We need a stiffener for the front of a robot's floor plate, one on each side, 800 a year. The plate is 3 mm steel and ends at y −325 (y from the robot's middle, the nose negative). The rib stands under it at x ±100.

The frame wall above the plate begins only at y −190. A castor at y −245, whose wheel can swing 38 further forward, pushes up with as much as 520 N, and the rib must help carry that back to the wall.

A cross rib, 3 mm thick and 26 deep, passes through at y −185. It is slotted from above to half its depth at the crossing. Castor wheels swing beneath, their tops 28 below the plate. A bracket under the plate starts at y −128. Dry indoor use.

With its wheel swung forward, the castor pushes 93 mm ahead of the wall: 520 × 93 = 48,400 N mm. A flat rib of 3 mm steel, 26 deep, has a section modulus of 338 mm³, so it would see 143 MPa even without help from the plate. The depth leaves 2 mm above the castor wheels.

It is a plain laser-cut blank in S355, without folds, welded on edge. It runs from y −320 to −133, which stops it 5 mm short of the bracket. Towards the nose, where the moment fades, the lower edge rises to leave only 10 mm.

At y −185 a slot 3.3 wide takes half the depth from below, so the two ribs interlock and hold each other square for welding. The slot lies close to the highest moment, and half the depth alone would yield. The crossing must therefore be welded all round.

The part in CadQuery (millimetres):

```python
"""Nose rib, drawn flat: x is the robot's y, y is the height from the plate's underside, and z is the thickness."""

import cadquery as cq

CASTER_H = 128
PAN_T = 3
FLANGE_Z = 102
RIB_Y = (-320, -133)
RIB_H = CASTER_H - FLANGE_Z
CROSS_RIB_Y = -185

rib = (
    cq.Workplane("XY")
    .polyline([(RIB_Y[0], 0), (RIB_Y[0], -10), (RIB_Y[0] + 40, -RIB_H), (RIB_Y[1], -RIB_H), (RIB_Y[1], 0)])
    .close()
    .extrude(PAN_T)
    .edges(
        cq.selectors.NearestToPointSelector((RIB_Y[0], -10, PAN_T / 2))
        + cq.selectors.NearestToPointSelector((RIB_Y[1], -RIB_H, PAN_T / 2))
    )
    .fillet(2)
)

cross_slot = (
    cq.Workplane("XY")
    .center(CROSS_RIB_Y, -RIB_H)
    .rect(PAN_T + 0.3, RIB_H + 0.3)
    .extrude(PAN_T)
)

result = rib.cut(cross_slot)
```
